In our pipette the thumb pushes a rod that runs beside the drive axis, but the tips' case below must be pushed evenly round that axis, whatever way it is turned. This part links the two. Origin: drive axis, at the chassis's shoulder; y back, z up, mm.

- It rests against the shoulder at z 0 and slides 14.5 down a fixed tube, 19.3 across there and 18.8 at its end, z −22.5.
- Rod: 3.5 steel, knurled, at y −21.5, lower end at z −1. It runs in two 3.7 holes in the chassis, at z 13.5 to 16 and z 57 to 60.
- Two chassis legs leave 11 between them at y −14.
- Case: flat seat at z −23.5; keep 0.5 clear at rest.
- The housing's foot has a 22.3 hole round the axis, and a stop rib under the rod with its top at z −17.5.
- Optical sensor: 3 mm slot across x at (4.4, −18.6), z 9.5 to 13. It must see the rest position.

Load 45 N on the rod. 6,000 a year.

A full ring bears on the case at any angle, so the part is a sleeve with an arm to the rod. Acetal slides on the tube without grease, and moulding forms sleeve, arm, boss and sensor flag in one piece.

The sleeve is 22 mm outside with a wall of about 1.1 mm, which is what the tube and the foot's hole leave. Its bore follows the tube's taper with 0.25 mm clear a side. It ends at z −23, for the gap over the case.

The arm is 10.6 mm wide, to pass between the legs, and 3 mm thick. Its underside meets the stop rib after exactly 14.5 mm. The push is 21.5 mm off the axis, so 45 N tries to tilt the part with 970 N mm. The rod is therefore pressed 7 mm deep into a 6.5 mm boss, 0.08 mm tight, and helps to keep it square. A flag 1.6 mm thick stands up into the sensor's slot and leaves it when the button is pressed.

The model, in OpenSCAD:

```openscad
// Ejector sleeve. Bears on the case at any swivel angle. Its arm takes the rod and carries the ejector sensor's flag.
// Here z counts from the ends of the pipette's tip cones: the chassis's shoulder, z 0 in the brief, is at SOCKET_Z, 135.

$fn = 180;

DRAFT = 0.6;
PRESS = 0.08;
LEDGE_Z = 148.5;
CASE_TOP = 111.5;
SLEEVE_GAP = 0.5;
ROD_Y = -21.5;
ROD_D = 3.5;
ROD_Z = 134;
ROD_SEAT = 7;
SLEEVE_D = 22;
ARM_Z = 132;
SOCKET_Z = 135;
TUBE_D = 19.3;
EJECT_X = 4.4;
EJECT_Y = -18.6;
eps = 0.01;

// A round post or hole, d across at start, that narrows toward end.
module post(d, start, end, taper = DRAFT) {
    h = abs(end - start);
    translate([0, 0, start])
        mirror([0, 0, end < start ? 1 : 0])
            cylinder(h = h, d1 = d, d2 = d - 2 * h * tan(taper));
}

// A rectangular rib, of that size at start, that narrows toward end.
module block(size, start, end, taper = DRAFT) {
    h = end - start;
    inset = 2 * h * tan(taper);
    translate([0, 0, start])
        linear_extrude(height = h, scale = [1 - inset / size[0], 1 - inset / size[1]])
            square(size, center = true);
}

function mirrored(half) = concat(
    half,
    [for (i = [len(half) - 1 : -1 : 0]) [-half[i][0], half[i][1]]]
);

difference() {
    union() {
        post(SLEEVE_D, ARM_Z, CASE_TOP + SLEEVE_GAP);
        post(SLEEVE_D, ARM_Z, SOCKET_Z);
        translate([0, 0, ARM_Z])
            linear_extrude(height = SOCKET_Z - ARM_Z)
                polygon(mirrored([[2, ROD_Y - 2], [5.3, EJECT_Y - 1.6], [5.3, -8]]));
        translate([0, ROD_Y, 0])
            post(ROD_D + 3, ARM_Z, ROD_Z + ROD_SEAT);
        translate([EJECT_X, EJECT_Y, 0])
            block([1.6, 2.8], SOCKET_Z, LEDGE_Z - 1.5);
    }
    post(TUBE_D + 0.5, SOCKET_Z + eps, CASE_TOP);
    translate([0, ROD_Y, 0])
        post(ROD_D - PRESS, ROD_Z + ROD_SEAT + eps, ROD_Z, taper = 0);
}
```
